A walking toy advances because each of its wheels can only roll forward, and this piece locks one wheel against rolling back. Measured from the axle, its pivot lies 6.5 mm toward the heel and 7.5 mm up, in slots 2.15 mm wide through two cheeks that stand 7.4 to 8.8 mm either side of the wheel's middle; the acetal ratchet has 12 teeth between radii of 3.7 and 4.6 mm, 4 to 7 mm from the middle on one side, next to a tyre 14 mm across and 6 mm wide. If the whole 3.5 N weight held on one tyre, the tooth would push with 3.5 × 7/4.15 = 6 N; it works in floor dust, without oil, and 400,000 are needed a year.

With so little force to hold, the pawl can fall into the teeth by its own weight, which saves a spring on every wheel. Pivot and finger are then one nylon moulding, tough in a thin tip and a good partner for acetal teeth.

The pivot is 1.9 mm thick and 17.6 mm long, so it reaches through both cheeks and swings freely in their slots. Between the cheeks it thickens to 3.2 mm at most. These shoulders end 0.25 mm short of each cheek and keep the finger over the ratchet. The thick part still clears the tyre by at least 1.3 mm.

The finger is 2.45 mm wide and starts 4.7 mm from the wheel's middle, well clear of the tyre. It reaches forward over the axle, and its tip drops almost to the root of a tooth. Rolling forward, the teeth lift it; rolling back, they push it toward its pivot.

The part in build123d (millimetres):

```python
"""Pawl. The origin lies on the pivot's axis, not the wheel's, level with the wheel's middle; x points to the heel, y up, and z along the pivot to the ratchet's side."""

import math
from build123d import *

DRAFT = 1.5
CORE_DRAFT = 0.7  # the thick part of the pivot
RATCHET_X = (4, 7)
PAWL_AT = (6.5, 7.5)
AXLE_L = 17.6
SHAFT_D = 2


def tan(degrees):
    return math.tan(math.radians(degrees))


def spot(axis, u, v, w):
    """The point that lies w along an axis and u, v across it."""
    return Vector(*{"x": (w, u, v), "y": (u, w, v), "z": (u, v, w)}[axis])


def corners_of(points):
    """Each corner with the directions in and out of it, and whether the outline runs anticlockwise (1) or not (-1)."""
    corners = [Vector(*p[:2]) for p in points]
    pairs = list(zip(corners, corners[1:] + corners[:1]))
    ways = [(b - a).normalized() for a, b in pairs]
    return [(p, ways[k - 1], ways[k]) for k, p in enumerate(corners)], math.copysign(1, sum(a.cross(b).Z for a, b in pairs))


def offset_corners(points, grow):
    corners, turn = corners_of(points)
    return [p + Vector(a.Y + b.Y, -a.X - b.X) * (turn * grow / (1 + a.dot(b))) for p, a, b in corners]


def outline(axis, points, w, grow=0):
    """A closed wire through corners (u, v) or (u, v, radius), set outward by grow."""
    (corners, turn), runs = corners_of(points), []
    for given, moved, (_, a, b) in zip(points, offset_corners(points, grow), corners):
        run, bend = [moved], math.atan2(a.cross(b).Z, a.dot(b))
        if any(given[2:]):
            r = max(given[2] + grow * math.copysign(1, bend * turn), 0.2)
            reach = r * math.tan(abs(bend) / 2)
            run = [run[0] - a * reach, run[0] + (b - a).normalized() * (r / math.cos(bend / 2) - r), run[0] + b * reach]
        runs.append([spot(axis, q.X, q.Y, w) for q in run])
    edges = []
    for run, following in zip(runs, runs[1:] + runs[:1]):
        if len(run) > 1:
            edges.append(Edge.make_three_point_arc(*run))
        edges.append(Edge.make_line(run[-1], following[0]))
    return Wire(edges)


def prism(axis, points, a, b, draft=DRAFT, grow=0, at=None):
    """An outline drawn along an axis from a to b. It narrows toward b by its draft, and has its true size at a, or at "at"."""
    rate, at = math.copysign(1, b - a) * tan(draft), a if at is None else at
    loft = Solid.make_loft([outline(axis, points, w, grow - rate * (w - at)) for w in (a, b)], ruled=True)
    flat = lambda face: all(edge.geom_type != GeomType.CIRCLE for edge in face.edges())
    return Solid(Shell([Face(Wire.make_polygon([edge @ 0 for edge in face.outer_wire().order_edges()])) if flat(face) else face for face in loft.faces()]))


def post(axis, centre, d, a, b, draft=0):
    """A round post along an axis, d across at a, which narrows toward b by its draft."""
    plane = Plane(spot(axis, *centre, a), z_dir=spot(axis, 0, 0, b - a))
    if draft:
        return Solid.make_cone(d / 2, d / 2 - abs(b - a) * tan(draft), abs(b - a), plane)
    return Solid.make_cylinder(d / 2, abs(b - a), plane)


y, z = PAWL_AT
with BuildPart() as pawl:
    Cylinder(SHAFT_D / 2 - 0.05, AXLE_L)
    add(post("z", (0, 0), 3.2, RATCHET_X[1] + 0.15, -RATCHET_X[1] - 0.15, CORE_DRAFT))
    finger = [(-0.98, 3.64), (0.8, 4.75), (y - 0.3, z - 1.3), (y - 0.3, z + 1.2), (-0.9, 7.9), (-1.6, 7.2), (-1.4, 5)]
    add(prism("z", [(u - y, v - z) for u, v in finger], RATCHET_X[0] + 0.7, RATCHET_X[1] + 0.15, 0))

result = pawl.part
```
